A slewing ring and its pinion turn inside a sheet guard. This is the guard's rear wall. Datum: the ring's axis; the pinion's axis lies 564 mm to one side, at x -564.

1. It is welded flat to the front of a carriage plate, whose edge on the far side is straight at x 475.
2. A band closes round it: inside radius 601 about the ring, drawn out to 211 about the pinion.
3. The ring's fixed part needs a free circle of 870. Its teeth, tip radius 498, turn 7 mm in front of the carriage.
4. The pinion passes through a 180 mm hole in the carriage.
5. Eight M12 screws, heads 18 mm, must stay reachable at x ±120 and ±220, y ±450.
6. The teeth are inspected and greased from behind, at x 532; the cover there is 108 x 190, with four M5 screws at ±38, ±83.
7. It carries its own weight and the rest of the guard, which hangs on it: band, front wall with seal, and cover, about 21 kg. No other load. Two a year.

The teeth run only 7 mm in front of the carriage, and this wall lies between them. Sheet of 4 mm leaves 3 mm of air and still gives M5 screws five turns of thread. S355 welds to the carriage and the band. Laser cutting makes the drop-shaped outline and all openings in one pass, without tooling.

The outline follows the inside of the band, 601 and 211 mm in radius, so the band, which comes in two parts, closes on the wall's rim without a gap and is welded round. The outline's edges are broken by 0.5 mm.

The central opening has a radius of 445, 10 mm more than the ring needs. Eight holes of 24 mm let the carriage's screws and their key through. A 180 mm hole matches the one for the pinion.

The inspection window is 92 x 140 and starts at x 486. That is past the carriage's edge but inside the tooth tips, so the teeth can be seen and brushed with grease. The window's own edges are broken by 0.5 mm on both faces too, because the hand that holds the brush could be cut on sharp ones.

The model, in build123d:

```python
"""Drive guard back."""

import math
from build123d import *

SEAT_R = 10
EDGE_BREAK = 0.5


def polar(radius, angle):
    return radius * math.cos(math.radians(angle)), radius * math.sin(math.radians(angle))


def corners(x, y):
    return [(x, y), (-x, y), (-x, -y), (x, -y)]


POST_Y = 170
BLOCK_Z = 410
BLOCK_HOLES = corners(40, 50)
BLOCK_SEATS = corners(POST_Y, BLOCK_Z)
PLATE_BLOCK_HOLES = [(x + v, y + u) for x, y in BLOCK_SEATS for u, v in BLOCK_HOLES]
GUARD_R = 605
GUARD_T = 4
NOSE_R = 215
GUARD_BACK_R = 445
GUARD_ACCESS, GUARD_ACCESS_D = [p for p in PLATE_BLOCK_HOLES if math.hypot(*p) > GUARD_BACK_R], 24
HATCH_X = 532
HATCH_WINDOW = (92, 140)
HATCH_SCREWS = corners(38, 83)
MODULE = 6
RING_TEETH = 164
PINION_TEETH = 24
PINION_X = -MODULE * (RING_TEETH + PINION_TEETH) / 2
GEARBOX_PILOT = 180
UP = (Align.CENTER, Align.CENTER, Align.MIN)


def rounds(d, z0, z1, points=((0, 0),), plane=Plane.XY, mode=Mode.ADD):
    """Round bosses from z0 to z1 on a plane."""
    with Locations(*[plane.location * Pos(x, y, min(z0, z1)) for x, y in points]):
        Cylinder(d / 2, abs(z1 - z0), align=UP, mode=mode)


def holes(d, z0, z1, points=((0, 0),), plane=Plane.XY):
    rounds(d, z0, z1, points, plane, Mode.SUBTRACT)


def pockets(width, length, z0, z1, points):
    with BuildSketch(level(z0), mode=Mode.PRIVATE) as outline:
        with Locations(*points):
            RectangleRounded(width, length, SEAT_R)
    extrude(outline.sketch, z1 - z0, mode=Mode.SUBTRACT)


def rim_edges(plate):
    """The outline's edges on both faces of a flat piece."""
    return [edge for face in plate.faces().filter_by(Plane.XY) for edge in face.outer_wire().edges()]


def level(z):
    return Plane.XY.offset(z)


def teardrop(big, small):
    """A circle on the ring's axis, drawn out to one on the pinion."""
    turn = math.degrees(math.asin((big - small) / -PINION_X))
    (x0, y0), (x1, y1) = polar(big, 90 + turn), polar(small, 90 + turn)
    with BuildSketch() as sketch:
        with BuildLine():
            ThreePointArc((x0, -y0), (big, 0), (x0, y0))
            Line((x0, y0), (PINION_X + x1, y1))
            ThreePointArc((PINION_X + x1, y1), (PINION_X - small, 0), (PINION_X + x1, -y1))
            Line((PINION_X + x1, -y1), (x0, -y0))
        make_face()
    return sketch.sketch


def guard_sheet(driven, opening, rim):
    """rim: how far it stands out over the band."""
    with BuildPart() as sheet:
        with BuildSketch():
            if driven:
                add(teardrop(GUARD_R + rim, NOSE_R + rim))
            else:
                Circle(GUARD_R + rim)
            Circle(opening, mode=Mode.SUBTRACT)
        extrude(amount=GUARD_T)
        chamfer(rim_edges(sheet), EDGE_BREAK)
        if opening == GUARD_BACK_R:
            holes(GUARD_ACCESS_D, 0, GUARD_T, GUARD_ACCESS)
    return sheet.part


HATCH_TAPPED = [(HATCH_X + x, y) for x, y in HATCH_SCREWS]

with BuildPart() as back:
    add(guard_sheet(True, GUARD_BACK_R, -GUARD_T))
    holes(GEARBOX_PILOT, 0, GUARD_T, [(PINION_X, 0)])
    pockets(*HATCH_WINDOW, 0, GUARD_T, [(HATCH_X, 0)])
    window = [wire for face in back.faces().filter_by(Plane.XY) for wire in face.inner_wires() if wire.bounding_box().min.X > GUARD_BACK_R]
    chamfer([edge for wire in window for edge in wire.edges()], EDGE_BREAK)  # a hand reaches through to grease the teeth
    holes(5, 0, GUARD_T, HATCH_TAPPED)

result = back.part
```
